The piston rod of a knee damper pushes with up to 7.2 kN on an 8 mm pin, and needs an end piece that turns on it. All sizes run from the pin's axis: the pin crosses a fork 16.4 mm wide, whose floor lies 8.4 mm ahead and ends 24 mm below, and whose roof lies 9.3 mm above, and the rod, 10 mm thick, leans up to 8.4° toward that floor. The rod's shoulder, 9.4 mm across, is 20 mm below the axis, with an M6 × 0.75 stud 9 mm long above it; two bought bushes, 10 mm outside, go 6.5 mm deep from each side and have flanges 15 mm across and 1 mm thick. Rain and sweat get in, and the yearly need is 4,000.

The fork sets the width: 14 mm plus two 1 mm flanges is 16, which leaves 0.2 mm a side. The head has a radius of 7.5 mm, as large as the flanges, and passes the fork's floor by 0.9 mm.

The shank is the tight spot. At 10 mm it just covers the rod's 9.4 mm shoulder, and leaning 8.4° its lower end still clears the floor by 0.5 mm. The rod below it does not: at the floor's lower edge it reaches 8.6 mm ahead, 0.2 mm too far. So the fork's designer is asked to mill the lowest 3 mm of the floor 0.5 mm deeper, across the fork's whole width; the rod then clears it by 0.2 mm. Around the thread 10 × 14 - 28 = 112 mm² remain, so 7.2 kN makes 65 MPa. The shoulder itself presses with about 180 MPa. 7075-T6 carries both, and anodising protects it.

The outline and the 10 mm bush bore are milled from one side, then the thread is cut from the end. Its hole is 11 mm deep for the 9 mm stud, and leaves 4 mm under the bushes. Both mouths of the bore are chamfered to start the bushes, and 6 mm radii blend head and shank.

The part in build123d (millimetres):

```python
"""Rod eye."""

from build123d import *

UP = (Align.CENTER, Align.CENTER, Align.MIN)
SIDES = (-1, 1)
LEAD_IN = 0.5
BUSH_OD = 10
ROD_THREAD = 6
ROD_STUD = 9
ROD_EYE_R, ROD_EYE_W, ROD_EYE_SHANK, ROD_EYE_L = 7.5, 14, 10, 20  # the shank clears the fork's floor at the rod's full lean


def along(point, way):
    """A place at a point, with z along a way."""
    return Location(Plane(origin=point, z_dir=way))


def bore(point, way, d, depth):
    """Cuts a hole in the piece that is being built."""
    with Locations(along(point, way)):
        Cylinder(d / 2, depth, align=UP, mode=Mode.SUBTRACT)


def lead_in(point, way, d):
    """Chamfers the mouth of a hole in the piece that is being built."""
    with Locations(along(point, way)):
        Cone(d / 2 + LEAD_IN, d / 2 - LEAD_IN, 2 * LEAD_IN, align=UP, mode=Mode.SUBTRACT)


def rod_eye_side():
    with BuildSketch(Plane.YZ) as side:
        Circle(ROD_EYE_R)
        Rectangle(ROD_EYE_SHANK, ROD_EYE_L, align=(Align.CENTER, Align.MAX))
        fillet(side.vertices().filter_by(lambda v: -ROD_EYE_R < v.Y < -1), 6)
    return side.sketch


with BuildPart() as eye:
    extrude(rod_eye_side(), ROD_EYE_W / 2, both=True)
    bore((-ROD_EYE_W / 2, 0, 0), (1, 0, 0), BUSH_OD, ROD_EYE_W)
    for side in SIDES:
        lead_in((side * ROD_EYE_W / 2, 0, 0), (-side, 0, 0), BUSH_OD)
    bore((0, 0, -ROD_EYE_L), (0, 0, 1), ROD_THREAD, ROD_STUD + 2)

result = eye.part
```
